- Needed: 80 a year, two for each robot.
- Holds a depth camera (72 g, 90 x 25 x 25 mm) beside an upright post, looking out through a window in a removable skin.
- Datum: centreline of the post's slot, at the camera's height; depth is measured outward from the post's face.
- Post: 30 mm square profile with a 6 mm T-slot running upright; M4 slot nuts, each 5.8 mm long in the slot.
- Camera: centre 80 mm to the side of the slot; two M3 threads 45 mm apart on a level line, 4.5 mm deep; a 9 mm square plug in the middle of its back.
- The window's sleeve begins 32 mm out from the post's face and must slide past the camera when the skin is lifted off.
- The camera's aim must hold if a hand pushes it with 20 N.

The depth budget sets the thickness: 32 mm less the camera's 25 leaves 7 mm for the arm and some air. A flat 4.76 mm plate leaves 2.2 mm for the sleeve to pass. It is aluminium 5052, laser cut, drilled in a jig and anodised, with no bend to upset the aim.

The plate is 130 x 30 mm. Two 4.5 mm holes, 16 mm apart along the slot, keep it from turning and leave room for both nuts. The camera sits on two 3.4 mm holes, and an 18 mm hole between them passes its plug and lead straight back.

A 20 N push at the camera acts 65 mm from the post's edge. That is 1.3 N m on a 30 x 4.76 mm section: about 11 MPa, and 0.1 mm of movement. The plate ends 35 mm past the camera's centre, so it backs most of the body.

The part in FreeCAD (millimetres):

```python
"""Camera arm. Holds a depth camera out from an upright post. The brief's datum, on the slot's centreline, lies at x = -75, y = 0; y runs along the slot, and z = 0 is the post's face."""

import FreeCAD as App
import Part
from FreeCAD import Vector

SIDES = (-1, 1)
CLEARANCE = {3: 3.4, 4: 4.5, 5: 5.5, 6: 6.6, 8: 9}
PLATE = 4.76
EYE_X = 5
EYE_SCREW = 22.5
PROFILE = 30
FRONT_POST_X = -75
EYE_ARM_H, EYE_ARM_END, EYE_ARM_SCREW, EYE_PLUG_HOLE = 30, 40, 8, 18


def holes(points, diameter):
    """Round holes through the plate."""
    return [Part.makeCylinder(diameter / 2, PLATE + 2, Vector(x, y, -1)) for x, y in points]


def plate_between(x0, x1, y0, y1, corner):
    plate = Part.makeBox(x1 - x0, y1 - y0, PLATE, Vector(x0, y0, 0))
    uprights = [e for e in plate.Edges if abs(e.CenterOfMass.z - PLATE / 2) < 1e-6]
    return plate.makeFillet(corner, uprights)


arm = plate_between(FRONT_POST_X - PROFILE / 2, EYE_ARM_END, -EYE_ARM_H / 2, EYE_ARM_H / 2, 3)
arm = arm.cut(
    holes([(FRONT_POST_X, side * EYE_ARM_SCREW) for side in SIDES], CLEARANCE[4])
    + holes([(EYE_X + side * EYE_SCREW, 0) for side in SIDES], CLEARANCE[3])
    + holes([(EYE_X, 0)], EYE_PLUG_HOLE)
)

result = arm
Part.show(result)
```
